Each end face of a gripper's housing carries a proximity switch that looks down at a moving target. This piece holds the switch.
- Switch: plain 8 mm barrel, upright, its axis 5.5 mm out from the end face. Its height is set on a feeler and must then stay put.
- Housing: two M2.5 threads in the end face, 6.2 mm to one side of the switch's axis. They are 8.8 and 15.8 mm above the target's top, and 8 mm deep.
- The target passes below and must clear the piece.
- One design has to serve both ends, turned half round.
- The switch must come out without unbolting the holder.
- Robot accelerations, 5 to 90 °C; 1,200 a year, no moulds.

A slit clamp grips a plain barrel at any height, which a set screw would dent. The block is milled from 7075-T6 flat bar, 12 x 20 x 16 mm, with an 8 mm reamed bore through its height.

A 1 mm slit runs from the bore to the edge away from the fixing screws. An M2.5 x 8 screw crosses it at mid-height, free in the outer half and threaded in the inner. The clamp can therefore close while the two M2.5 x 16 screws hold the block firmly on the housing. All three heads sit in counterbores 2.6 mm deep and are reached from the same side.

The underside is 4.3 mm above the target, and the switch reaches down through that gap. The slit is cut last, so that the block is stiff while the bore is reamed. The piece is tumbled and anodised black, with bore and thread plugged to keep their size.

The part in FreeCAD (millimetres):

```python
"""Sensor bracket. Its origin lies on the housing's end face, in line with the switch's axis and level with the block's underside, 4.3 above the target's top."""

import FreeCAD as App
import Part
from FreeCAD import Vector

SMALL_MOUTH = 0.1
BRACKET_THICK, BRACKET_Y, BRACKET_HEIGHT, BRACKET_R, BRACKET_EDGE = 12, (-9.5, 10.5), 16, 0.8, 0.4
SENSOR_D, SENSOR_X, SLIT = 8, 5.5, 1  # takes an 8 mm inductive switch, IEC 60947-5-2, which is clamped on a 0.5 feeler laid on the target's top
FIXING_SCREWS, CLAMP_SCREW = [(-6.2, 4.5), (-6.2, 11.5)], (7, BRACKET_HEIGHT / 2)
BRACKET_THREAD, BRACKET_HOLE_D, BRACKET_BORE_D, BRACKET_BORE_DEPTH = 2.5, 2.7, 4.8, 2.6


def bored(place, d, depth):
    """A flat-bottomed hole, in from the end face at +x; its place is (y, z)."""
    return Part.makeCylinder(d / 2, depth, Vector(BRACKET_THICK, *place), Vector(-1, 0, 0))


bracket = Part.makeBox(BRACKET_THICK, BRACKET_Y[1] - BRACKET_Y[0], BRACKET_HEIGHT, Vector(0, BRACKET_Y[0], 0))
corners = [e for e in bracket.Edges if abs(e.CenterOfMass.x - BRACKET_THICK / 2) < 1e-4]
bracket = bracket.makeFillet(BRACKET_R, corners)
rims = [e for e in bracket.Edges if min(abs(e.CenterOfMass.x), abs(e.CenterOfMass.x - BRACKET_THICK)) < 1e-4]
bracket = bracket.makeChamfer(BRACKET_EDGE, rims)

cuts = [
    Part.makeCylinder(SENSOR_D / 2, BRACKET_HEIGHT, Vector(SENSOR_X, 0, 0)),
    Part.makeCone(
        SENSOR_D / 2 - SMALL_MOUTH,
        SENSOR_D / 2 + SMALL_MOUTH,
        2 * SMALL_MOUTH,
        Vector(SENSOR_X, 0, BRACKET_HEIGHT - 2 * SMALL_MOUTH),
    ),
    Part.makeBox(SLIT, BRACKET_Y[1], BRACKET_HEIGHT, Vector(SENSOR_X - SLIT / 2, 0, 0)),
]
cuts += [bored(place, BRACKET_HOLE_D, BRACKET_THICK) for place in FIXING_SCREWS]
cuts.append(bored(CLAMP_SCREW, BRACKET_THREAD, BRACKET_THICK))
cuts.append(bored(CLAMP_SCREW, BRACKET_HOLE_D, BRACKET_THICK - SENSOR_X))
cuts += [bored(place, BRACKET_BORE_D, BRACKET_BORE_DEPTH) for place in [*FIXING_SCREWS, CLAMP_SCREW]]
for tool in cuts:
    bracket = bracket.cut(tool)

result = bracket.removeSplitter()
Part.show(result)
```
